Two inductive switches on a shuttle must see a metal target near the front end of its travel: one slows it, the other stops it.

Datum: the limit switch's axis when the shuttle rests on its end buffer. Plus is back along the travel.

- The limit switch must trip 20 mm before the buffer and stay on.
- The slow-down switch sits at -100 mm. It must trip 100 mm of travel before the limit switch, and also stay on.
- Both are 12 mm across, look sideways, and have their axes 16 mm above the beam's top.
- Their faces pass 37 mm from the beam's centreline. The sensing gap is 3 mm.
- The beam's top has M6 threads on its centreline at 0 and -90 mm.
- No load; fibre dust. 40 a year.

One plain edge can trip both switches, because they are already 100 mm apart. The flag only has to be long enough to keep both covered.

It runs from +20 to -110 mm, 130 mm in all. At the buffer the slow-down switch's axis is still 10 mm inside the far end, so its 6 mm radius is covered.

I fold it from 3 mm S235, which the switches sense well. The upright leg is 24 mm high. The switches look at the band from 10 to 22 mm, above the bend and below the edge. The leg's face stands 34 mm from the beam's centreline, which leaves the 3 mm gap.

The foot is 50 mm wide and has two 6.6 mm holes, 90 mm apart. It is laser-cut, given one bend, and painted.

The model, in CadQuery:

```python
"""Front flag.

y is up from the beam's top, and x is across from its centreline, with the leg toward -x.
z is back along the travel from the flag's middle, which lies at -45 from the brief's datum.
"""

import cadquery as cq


def row(count, pitch, middle=0):
    return [middle + (k - (count - 1) / 2) * pitch for k in range(count)]


CLEAR = {4: 4.5, 5: 5.5, 6: 6.6, 8: 9, 10: 11, 12: 13.5, 16: 18}
LIFT_TUBE = (60, 120, 4)
FLAGS, FLAG_T, FLAG_BOLTS = {-1: (130, 50, 24), 1: (290, 50, 100)}, 3, row(2, 90)  # length, foot, height
FLAG_INSET = {-1: -4, 1: 8}  # of the leg's face from the beam's side; minus is outside the beam

side = -1

(length, foot, high), leg = FLAGS[side], FLAG_INSET[side] - LIFT_TUBE[0] / 2

flag = (
    cq.Workplane("XY")
    .polyline([
        (leg, high),
        (leg, 0),
        (leg + foot, 0),
        (leg + foot, FLAG_T),
        (leg + FLAG_T, FLAG_T),
        (leg + FLAG_T, high),
    ])
    .close()
    .extrude(length / 2, both=True)
    .edges(cq.selectors.NearestToPointSelector((leg, 0, 0)))
    .fillet(2 * FLAG_T)
    .edges(cq.selectors.NearestToPointSelector((leg + FLAG_T, FLAG_T, 0)))
    .fillet(FLAG_T)
)

bolt_holes = (
    cq.Workplane("XZ")
    .pushPoints([(0, v) for v in FLAG_BOLTS])
    .circle(CLEAR[6] / 2)
    .extrude(-FLAG_T)
)

result = flag.cut(bolt_holes)
```
